Top of an indoor electrical cabinet, 1400 wide, 450 deep, IP42. Measure from its top left front corner: x right, y back, z down, in mm.

- Side walls of 2 mm sheet end under it. Their front frames are 47 wide at left, 57 at right.
- The back sheet lies at y 446 to 448, from z 6 down.
- Its front heads the door openings. Door foam, 8 thick on a plane at y −18.5 and centred on z 40, must be squeezed to 5.5.
- A front post fills x 427 to 528 and seals for itself.
- Behind the head sit door stay brackets at x 299, 656 and 1215, and switch brackets at x 880 and 1080.
- M12 eye bolts pass at x 32 and 1368, y 80 and 370. Angles on the side walls take their pull.

120 a year; no press tools over 300 mm.

Everything here can be folded from one sheet, so the roof is 2 mm DC01, laser cut, bent three times on the brake, welded in and powder coated. That needs no press tool.

The front return is 41 mm deep and gives the stay and switch brackets a flat back to sit on. Its lower edge turns forward as a lip that ends at y −13. That leaves 5.5 mm to the door, so the lip bites 31% into the foam.

Over the post's 101 mm the lip and the lowest 4 mm of the return are cut away, and the post butts on what remains. The rear return is 25 mm deep and overlaps the back sheet by 19 mm for welding.

At the ends both returns are mitred to meet those of the side walls. Each corner is relieved by 4.2 mm, so that the folds don't collide. This leaves holes about 4 mm wide into the cabinet, at the four corners and at the four ends of the lip, two of them beside the post. IP42 lets no 1 mm wire in, so all eight are filled with weld when the roof is welded in. The corners are then ground flush, before the cabinet is coated.

The four eye bolt holes are 14 mm. With 1 mm of play all round, the bolts find their nuts and pull on the angles, not on the sheet.

The model, in FreeCAD:

```python
"""Roof. Here x runs left from the top right front corner, against the brief's x; y runs back and z down as there."""

import math
import FreeCAD as App
import Part
from FreeCAD import Vector

WIDTH = 1400
DEPTH = 450
SHEET = 2
BEND = 2 * SHEET  # outside radius of the shell's folds
WELD_GAP = 0.2
REAR_RETURN, LIP = 25, 13
LIFT_HOLE = 30
LIFT_Y = 80
LIFT_SPOTS = [(x, y) for x in (SHEET + LIFT_HOLE, WIDTH - SHEET - LIFT_HOLE) for y in (LIFT_Y, DEPTH - LIFT_Y)]
DOOR_MARGIN = 25
SMALL_X, SMALL_W = 31, 430
TALL_X, TALL_W, MEETING_GAP = 494, 440, 3
LAP, HINGE_LAP = 16, 34  # how far a door reaches past its opening
RAIL_W, LEFT_STILE = DOOR_MARGIN + LAP, SMALL_X + LAP
RIGHT_STILE = WIDTH - (TALL_X + TALL_W + MEETING_GAP) - TALL_W + HINGE_LAP
MULLION = (SMALL_X + SMALL_W - HINGE_LAP, TALL_X + HINGE_LAP)
CLEAR = {3: 3.4, 3.5: 4, 4: 4.5, 4.2: 4.8, 5: 5.5, 6: 6.6, 8: 9, 10: 11, 12: 13}


def block(xs, ys, zs):
    """A box between two x, two y and two z."""
    return Part.makeBox(abs(xs[1] - xs[0]), abs(ys[1] - ys[0]), abs(zs[1] - zs[0]),
                        Vector(min(xs), min(ys), min(zs)))


def profile(points, y):
    """A closed outline of x, z points on the plane at y."""
    corners = [Vector(x, y, z) for x, z in points]
    return Part.Face(Part.makePolygon(corners + corners[:1]))


def folded(points, t):
    """The section of a sheet with square folds along this middle line of y, z points; the inside radius is t."""
    line = [Vector(0, y, z) for y, z in points]
    sides = [Vector(0, a.z - b.z, b.y - a.y).normalize() * (t / 2) for a, b in zip(line, line[1:])]
    shifts = [sides[0]] + [a + b for a, b in zip(sides, sides[1:])] + [sides[-1]]
    left_turns = [a.cross(b).x > 0 for a, b in zip(sides, sides[1:])]
    right_radii = [0] + [2 * t if left else t for left in left_turns] + [0]
    left_radii = [0] + [t if left else 2 * t for left in left_turns] + [0]
    corners = [(p - s, r) for p, s, r in zip(line, shifts, right_radii)]
    corners += [(p + s, r) for p, s, r in zip(line, shifts, left_radii)][::-1]

    edges, starts, ends = [], [], []
    for i, (p, r) in enumerate(corners):
        back = (corners[i - 1][0] - p).normalize() * r
        ahead = (corners[(i + 1) % len(corners)][0] - p).normalize() * r
        starts.append(p + back)
        ends.append(p + ahead)
    for i, (p, r) in enumerate(corners):
        edges.append(Part.LineSegment(ends[i - 1], starts[i]).toShape())
        if r:
            middle = p + (starts[i] - p + ends[i] - p) * (1 - math.sqrt(0.5))
            edges.append(Part.Arc(starts[i], middle, ends[i]).toShape())
    return Part.Face(Part.Wire(edges))


def shell_wall(length, face_w, neighbours, lip_gap):
    """One of the four walls, along x with its outside on z = 0: mitred returns front and rear, and a lip for the door gaskets."""
    mid, flat, relief = SHEET / 2, face_w - BEND, BEND + WELD_GAP  # weld fills the holes left at the corners and the lip's ends
    line = [(DEPTH - mid, REAR_RETURN), (DEPTH - mid, mid), (mid, mid), (mid, face_w - mid), (-LIP, face_w - mid)]
    wall = folded(line, SHEET).extrude(Vector(length, 0, 0))
    for end, way, other in ((0, 1, neighbours[0]), (length, -1, neighbours[1])):
        lip_end = other + WELD_GAP
        front_mitre = [(0, 0), (relief, 0), (relief, BEND), (lip_end - BEND, flat), (lip_end, flat), (lip_end, face_w), (0, face_w)]
        rear_mitre = [(0, 0), (relief, 0), (relief, BEND), (REAR_RETURN + WELD_GAP, REAR_RETURN), (0, REAR_RETURN)]
        front = profile([(end + way * x, z) for x, z in front_mitre], BEND)
        rear = profile([(end + way * x, z) for x, z in rear_mitre], DEPTH)
        wall = wall.cut(front.extrude(Vector(0, -BEND - LIP, 0)))
        wall = wall.cut(rear.extrude(Vector(0, -BEND, 0)))
    return wall.cut(block(lip_gap, (-LIP, SHEET), (flat, face_w)))


roof = shell_wall(WIDTH, RAIL_W, (RIGHT_STILE, LEFT_STILE), [WIDTH - x for x in MULLION])
for x, y in LIFT_SPOTS:
    roof = roof.cut(Part.makeCylinder((CLEAR[12] + 1) / 2, SHEET, Vector(x, y, 0)))

result = roof
Part.show(result)
```
